Two upright side plates, inner faces 74 mm apart, carry a welding carriage's running gear. Positions: x from midway between the axles, rightward seen from between the plates; z from the floor.
- Both: 26 x 8 axle bearings at x ±85.7, z 24; 10 mm shaft bush at x 0, z 21; M4 tie screws at x ±92, z 44.
- Housing above, at z 64: M5 from below at x ±64, 4 mm dowel at x 74. Between x ±54 there is room to z 72.
- Belly sheet below, at z 8: M3 at x ±50.
- Rear plate: gear motor at x 29.2, z 49, 12 mm shaft bush, M4 at x -5.8/42.2, z 34/64.
- Front plate: M4 at x 1.7/15.7, z 49.5; M5 chain-shoe screw at x -9, z 45.3.
- Loads: chain 380 N, wheel 110 N, magnet shaft 190 N.
- 400 plates a year, filings and damp.

Front and rear plates need different holes, but none of them collide. One piece with all the holes therefore serves both places, turned round, and the shop keeps one program and one fixture.

It is milled from 10 mm 6061. The thickness comes from the bearings: an 8.1 mm deep seat leaves a 1.9 mm shoulder round a 22 mm opening. Both seats, the shaft bore and the motor's bore are cut in the same clamping, so the axles stay parallel.

The top edge lies at z 64 against the housing and rises to 70 in the middle, which puts metal round the motor's upper screws. The M5 housing screws run up through the plate's full height. Notches 8 mm high in the lower edge sink their heads above the belly sheet, so the running gear can be unscrewed from below. Tie and guide screws are countersunk in the outer face, clear of the chain. Two windows take out weight.

CAD program (build123d, mm):

```python
"""Cheek. Its inner face lies on y = 0; heights are from the floor. The front one is the same piece turned round."""

import math
from build123d import *

RIM = 6
BELLY_T = 2
BELLY_SCREWS = (-50, 50)
PITCH = 6.35
AXLE_TEETH = 12
AXLE_LINKS = 66
AXLE_X = (AXLE_LINKS - AXLE_TEETH) * PITCH / 4
WHEEL_D = 48
AXLE_Z = WHEEL_D / 2
END_PLAY = 0.1
CHEEK_T = 10
CHEEK_HALF = 104
CHEEK_TOP = 64
CHEEK_RIDGE = 70
CHEEK_SCREW_X, CHEEK_DOWEL_X, CHEEK_NOTCH = 64, 74, (16, 8)  # screwed from below: the running gear comes out with the cover shut
TIE_X = 92
TIE_Z = 44
AXLE_BEARING = (10, 26, 8, 15.1)  # 6000: bore, outside, width, inner ring
TRAVEL_X = AXLE_X - 56.5
TRAVEL_Z = 49
TRAVEL_SCREWS = [(x, y) for x in (-35, 13) for y in (-15, 15)]
SHOE_D = 30
SHOE_THROW = 9
SHOE_X = 9
MAGNET = (30, 30, 10)
MAGNET_Z = RIM + BELLY_T + 0.5
YOKE = (152, 36, 8)
YOKE_SLOT = 1
YOKE_Z = MAGNET_Z + MAGNET[2] - YOKE_SLOT
LIFT = 15
OVER_CENTRE = 5
LIFT_PIN = 8
LIFT_Z = YOKE_Z - LIFT_PIN / 2 + LIFT / 2
LIFT_POST = (8, 45)
LIFT_POST_X = -(LIFT_PIN + LIFT_POST[0] + LIFT * math.sin(math.radians(OVER_CENTRE))) / 2
LIFT_GUIDE_H = 16
LIFT_GUIDE_Z = YOKE_Z + YOKE[2] + LIFT + 1
LIFT_GUIDE_SCREWS = (-7, 7)
CRANK_BUSH = 10
THREAD_PITCH = {3: 0.5, 4: 0.7, 5: 0.8, 6: 1, 8: 1.25}
CLEARANCE_HOLE = {3: 3.4, 4: 4.5, 5: 5.5, 6: 6.6}
LEAD_IN = 0.4
TIGHT = 0.02
SIDES = (-1, 1)
DOWN = (Align.CENTER, Align.CENTER, Align.MAX)
PY = (0, 1, 0)
NY = (0, -1, 0)
PZ = (0, 0, 1)
NZ = (0, 0, -1)


def facing(way, *points):
    """Places at these points whose z points along way."""
    return [Location(Plane(point, z_dir=way)) for point in points]


def drilled(places, d, depth, lead=0.0):
    with Locations(*places):
        Cylinder(d / 2, depth, align=DOWN, mode=Mode.SUBTRACT)
        if lead:
            Cone(d / 2, d / 2 + lead, lead, align=DOWN, mode=Mode.SUBTRACT)


def tapped(places, d, depth):
    """A blind thread, drilled three pitches deeper."""
    drilled(places, d, depth)
    drilled(places, round(d - THREAD_PITCH[d], 1), depth + 3 * THREAD_PITCH[d])


def countersunk(places, d, depth):
    """Clearance hole for a screw to ISO 10642."""
    drilled(places, CLEARANCE_HOLE[d], depth, 1.12 * d - CLEARANCE_HOLE[d] / 2)


SHOE_Z = AXLE_Z + PITCH / 2 / math.sin(math.pi / AXLE_TEETH) + 3 + SHOE_D / 2 - SHOE_THROW  # of its screw; backed off, it lies just over the chain

low = RIM + BELLY_T
half = [(CHEEK_HALF, low), (CHEEK_HALF, 44), (84, CHEEK_TOP), (52, CHEEK_TOP), (46, CHEEK_RIDGE)]
with BuildPart() as cheek:
    with BuildSketch(Plane.XZ) as side:
        Polygon(*half, *[(-x, z) for x, z in reversed(half)], align=None)
        fillet(side.vertices(), 3.2)
        with Locations((-36, 40)):
            RectangleRounded(38, 38, 8, mode=Mode.SUBTRACT)
        with Locations((28, 19.5)):
            SlotOverall(34, 13, mode=Mode.SUBTRACT)
        with Locations(*[(s * CHEEK_SCREW_X, low) for s in SIDES]):  # notches for the screws' heads
            RectangleRounded(CHEEK_NOTCH[0], 2 * CHEEK_NOTCH[1], 3.2, mode=Mode.SUBTRACT)
    extrude(amount=-CHEEK_T)
    axles = facing(NY, *[(s * AXLE_X, 0, AXLE_Z) for s in SIDES])
    drilled(axles, AXLE_BEARING[1], AXLE_BEARING[2] + END_PLAY, LEAD_IN)
    drilled(axles, 22, CHEEK_T)
    drilled(facing(NY, (TRAVEL_X, 0, TRAVEL_Z)), 14, 2)
    drilled(facing(PY, (TRAVEL_X, CHEEK_T, TRAVEL_Z)), 12, CHEEK_T, LEAD_IN)
    drilled(facing(NY, *[(TRAVEL_X + x, 0, TRAVEL_Z + z) for x, z in TRAVEL_SCREWS]), CLEARANCE_HOLE[4], CHEEK_T)
    drilled(facing(NY, (0, 0, LIFT_Z)), CRANK_BUSH, CHEEK_T, LEAD_IN)
    drilled(facing(NY, (-SHOE_X, 0, SHOE_Z)), 5, CHEEK_T)
    countersunk(facing(PY, *[(s * TIE_X, CHEEK_T, TIE_Z) for s in SIDES]), 4, CHEEK_T)
    countersunk(facing(PY, *[(x - LIFT_POST_X, CHEEK_T, LIFT_GUIDE_Z + LIFT_GUIDE_H / 2) for x in LIFT_GUIDE_SCREWS]), 4, CHEEK_T)
    drilled(facing(PZ, *[(s * CHEEK_SCREW_X, CHEEK_T / 2, CHEEK_TOP) for s in SIDES]), CLEARANCE_HOLE[5], CHEEK_TOP - low)
    drilled(facing(PZ, (CHEEK_DOWEL_X, CHEEK_T / 2, CHEEK_TOP)), 4 - TIGHT, 8, LEAD_IN)
    tapped(facing(NZ, *[(x, CHEEK_T / 2, low) for x in BELLY_SCREWS]), 3, 7)

result = cheek.part
```
